A 13 kg lift-up door hangs on two arms, one at each side. We build 200 machines, so 400 arms a year, and both sides should use the same piece.

From the pivot axis:
- The pivot is an 8 mm pin in a plain bush of 10 mm outside diameter.
- The door's steel upright, 20 mm square, runs 131 to 151 mm in front of the axis, from 15 mm below it downward. The arm joins its outer side face.
- A gas spring of about 90 N holds by an M6 ball stud 36.3 mm behind and 145.5 mm below.
- A fixed 8 mm pin stands 30 mm in front. It must end the swing at 0 and 85 degrees.
- The door's own sheet metal lies 11.5 mm above, and swings with the arm. The fixed roof sheet begins 18 mm behind at the same height, and a fixed frame tube 40 mm behind, from 7 to 37 mm below.
- Between upright and pivot mount there are 6 mm of room.
- Someone may push the open door's edge, 605 mm out, upward with 100 N.

Six millimetres of room call for a flat plate. I laser cut it from 5 mm steel, which leaves space for the bush's thin flange, welds to the upright and gives M6 about five turns of thread. A flat outline also serves left and right.

The stop is an arc slot, 8.2 mm wide on a 30 mm radius, cut in the same pass. Its ends meet the fixed pin at 0 and 85 degrees, so no separate stops are needed. The push on the open door gives 100 x 0.605 = 60 N m. At 30 mm that is 2,000 N, or 1,000 N an arm, and 1,000 / (8 x 5) = 25 MPa on the slot's end.

One branch runs forward and down to lap the upright over 116 mm of height; another reaches down to the spring. The top edge follows the sheet at 11.5 mm. Only the bush's hole is reamed.

The model, in build123d:

```python
"""Door arm."""

import math
from build123d import *

UP = (0, 0, 1)
RIGHT = (1, 0, 0)
BACK = (0, 1, 0)
BOTH = (-1, 1)
ON = (Align.CENTER, Align.CENTER, Align.MIN)
CUT = Mode.SUBTRACT


def facing(point, up, across=None):
    """A place at a point, with its z along up and its x along across."""
    return Location(Plane(point, across or (UP if abs(up[0]) > 0.9 else RIGHT), up))


def about(half):
    return (-half, half)


HEIGHT = 890
SKIN = 1.5
DOOR_WALL = 3.7
PIVOT_Y = 155
PIVOT_Z = 877
DOOR_OPEN = 85
STOP_R = 30
ARM_T = 5
PIVOT_D = 8
BUSH_D = 10
STRUT_ARM = 150
STRUT_LEAN = 14
STRUT_TOP_Y, STRUT_TOP_Z = PIVOT_Y + STRUT_ARM * math.sin(math.radians(STRUT_LEAN)), PIVOT_Z - STRUT_ARM * math.cos(math.radians(STRUT_LEAN))


def outline(points):
    """A face through points (x, y) or (x, y, corner radius)."""
    corners, turns = [Vector(*p[:2]) for p in points], []
    for k, (point, corner) in enumerate(zip(points, corners)):
        a, b = (corners[k - 1] - corner).normalized(), (corners[(k + 1) % len(corners)] - corner).normalized()
        r, half = (*point, 0)[2], math.radians(a.get_angle(b)) / 2
        turns.append((corner + a * (r / math.tan(half)), corner + (a + b).normalized() * (r / math.sin(half) - r), corner + b * (r / math.tan(half))) if r else (corner, None, corner))
    edges = []
    for (start, middle, end), following in zip(turns, turns[1:] + turns[:1]):
        edges += [Edge.make_three_point_arc(start, middle, end)] if middle else []
        edges += [Edge.make_line(end, following[0])] if (end - following[0]).length > 1e-6 else []
    return Face(Wire(edges))


def arc_slot(radius, start, sweep, width):
    """A face along an arc about the origin, with round ends."""
    def polar(r, angle):
        return Vector(r, 0).rotate(Axis.Z, angle)

    half, end = width / 2, start + sweep
    arcs = [[polar(radius + s * half, a) for a in (start, start + sweep / 2, end)] for s in BOTH]
    arcs += [[polar(radius - half, a), polar(radius, a) + polar(half, a + turn), polar(radius + half, a)] for a, turn in ((start, -90), (end, 90))]
    return Face(Wire([Edge.make_three_point_arc(*arc) for arc in arcs]))


def prism(outlines, span, axis="Z", mode=Mode.ADD):
    """Extrudes one outline, or a list of them, over a span of an axis. Outlines lie in xy, yz or xz."""
    plane, way = {"Z": (Plane.XY.offset(span[0]), UP), "X": (Plane.YZ.offset(span[0]), RIGHT), "Y": (Plane.XZ.offset(-span[0]), BACK)}[axis]
    faces = [outlines] if isinstance(outlines, Face) else [outline(points) for points in (outlines if isinstance(outlines[0], list) else [outlines])]
    faces = [plane.from_local_coords(face) for face in faces]
    extrude(faces, span[1] - span[0], way, mode=mode)


def rounds(d, span, places=((0, 0),), mode=Mode.ADD):
    """Cylinders over a span of z, at points or places."""
    with Locations(*[(p if isinstance(p, Location) else Pos(*p[:2])) * Pos(0, 0, span[0]) for p in places]):
        Cylinder(d / 2, span[1] - span[0], align=ON, mode=mode)


def bores(d, span, places=((0, 0),)):
    rounds(d, span, places, CUT)


front, top = DOOR_WALL + 5 - PIVOT_Y, HEIGHT - SKIN - PIVOT_Z
y, z = STRUT_TOP_Y - PIVOT_Y, STRUT_TOP_Z - PIVOT_Z
with BuildPart() as arm:
    prism([(front, -135, 3), (front + 22, -135, 5), (front + 60, -52, 30), (-8, -52, 20), (y - 12, z - 16, 12), (y + 16, z - 12, 12), (30.5, -12, 10), (7, top, 9), (front + 22, top, 2), (front + 22, -19, 3), (front, -19, 3)], about(ARM_T / 2), "X")
    prism(arc_slot(STOP_R, 180, DOOR_OPEN, PIVOT_D + 0.2), about(ARM_T), "X", CUT)  # the stop pin ends the door's swing at both ends
    bores(BUSH_D, about(ARM_T), [facing((0, 0, 0), RIGHT)])
    bores(6, about(ARM_T), [facing((0, y, z), RIGHT)])

result = arm.part
```
